The robot's base has a plastic end shell at each end and steel side panels between them. At each of the four corners something on the frame must hold both skins, and I'd like one part for all four.

Measure x from the machine's middle and height from the top of the steel floor plate. The side panel is held at x = 325, and the shell at x = 390 and 495, all 27 mm up. The shell also needs one upper point: x = 386, 105 mm up at one end of the machine, and x = 440, 74 mm up at the other. The skins' inner faces are flush and lean inward by 2°. A frame rail stands about 9 mm inside them.

Allow for a 200 N kick at the upper point. Covers come off often for service. 1,200 a year.

One shape for four corners means a flat plate that can be turned over, with both upper holes in it. Each corner uses only one of them. It is laser-cut from 6 mm S235 and welded to the floor plate along a 200 mm foot, leaning with the skin. The weld goes on the inner side only, because the outer face has to lie flat against the covers. At the foot the rail stands less than 7 mm behind the lug, too close for a welding torch, so the lugs must be welded on before the rail, and the rail then, behind the lugs, from its own inner side. That weld stops at x = 420, where the castor's bridge begins and stands only 6 mm from the rail.

Five holes are tapped M5, so the covers come off without anyone reaching for nuts. Six millimetres gives the thread more than seven pitches and still fits in the 9 mm in front of the rail.

The lower strip carries three holes in a row. An upright 82 mm wide at its root rises to the other two, with its top sloped from one hole to the next. A 200 N kick at the higher hole bends that root with 12.8 N m, about 26 MPa. The weld bears more: its lever is 105 mm, which makes 21 N m. It needs a 3 mm throat along the whole foot, and then sees 21,000 / (200 × 3² / 6), about 70 MPa.

The part in build123d (millimetres):

```python
"""Cover lug, drawn flat: x from the machine's middle, y up the plate from the row of three holes, 27 above the floor plate's top. The z constants count from the ground."""

import math
from build123d import *

CUT = Mode.SUBTRACT
GROUND_GAP = 30
COVER_SCREW_Z, PANEL_SCREW_X, SHELL_SCREW_X = 65, 325, (390, 495)
UPPER_SCREWS = {"tray end": (386, 143), "fork end": (440, 112)}  # x from the middle, z
FLOOR_T = 8
FLOOR_Z = GROUND_GAP + FLOOR_T
FRAME_T = 6


def sin(angle):
    return math.sin(math.radians(angle))


def cos(angle):
    return math.cos(math.radians(angle))


def shifted(points, x, y):
    return [(u + x, v + y) for u, v in points]


def discs(d, points, mode=Mode.ADD):
    with Locations(*points):
        Circle(d / 2, mode=mode)


def holes(d, points):
    discs(d, points, CUT)


def outline(*points, mode=Mode.ADD):
    """A polygon through (x, y), or (x, y, radius) where the corner is rounded."""
    spots, turns = [Vector(p[0], p[1]) for p in points], []
    for k, (here, point) in enumerate(zip(spots, points)):
        a, b = (spots[k - 1] - here).normalized(), (spots[(k + 1) % len(spots)] - here).normalized()
        r, half = point[2] if len(point) > 2 else 0, a.get_angle(b) / 2
        leg = r * cos(half) / sin(half)
        turns.append((here + a * leg, here + (a + b).normalized() * (r / sin(half) - r), here + b * leg) if r else (here,))
    edges = []
    for turn, following in zip(turns, turns[1:] + turns[:1]):
        edges += [Edge.make_three_point_arc(*turn)] if len(turn) > 1 else []
        edges += [Edge.make_line(turn[-1], following[0])] if (turn[-1] - following[0]).length > 1e-6 else []
    add(Face(Wire(edges)), mode=mode)


with BuildPart() as lug:
    with BuildSketch():
        left, right, foot = PANEL_SCREW_X - 15, SHELL_SCREW_X[1] + 15, FLOOR_Z - COVER_SCREW_Z + 0.3
        (x0, z0), (x1, z1) = upper = shifted(UPPER_SCREWS.values(), 0, -COVER_SCREW_Z)
        outline((left, foot), (right, foot), (right, 14, 5), (x1 + 14, 14, 8), (x1 + 14, z1 + 8, 8), (x0 + 10, z0 + 11, 8), (x0 - 14, z0 + 11, 8), (x0 - 14, 14, 8), (left, 14, 5))
        holes(5, [(x, 0) for x in (PANEL_SCREW_X, *SHELL_SCREW_X)] + upper)
    extrude(amount=FRAME_T)

result = lug.part
```
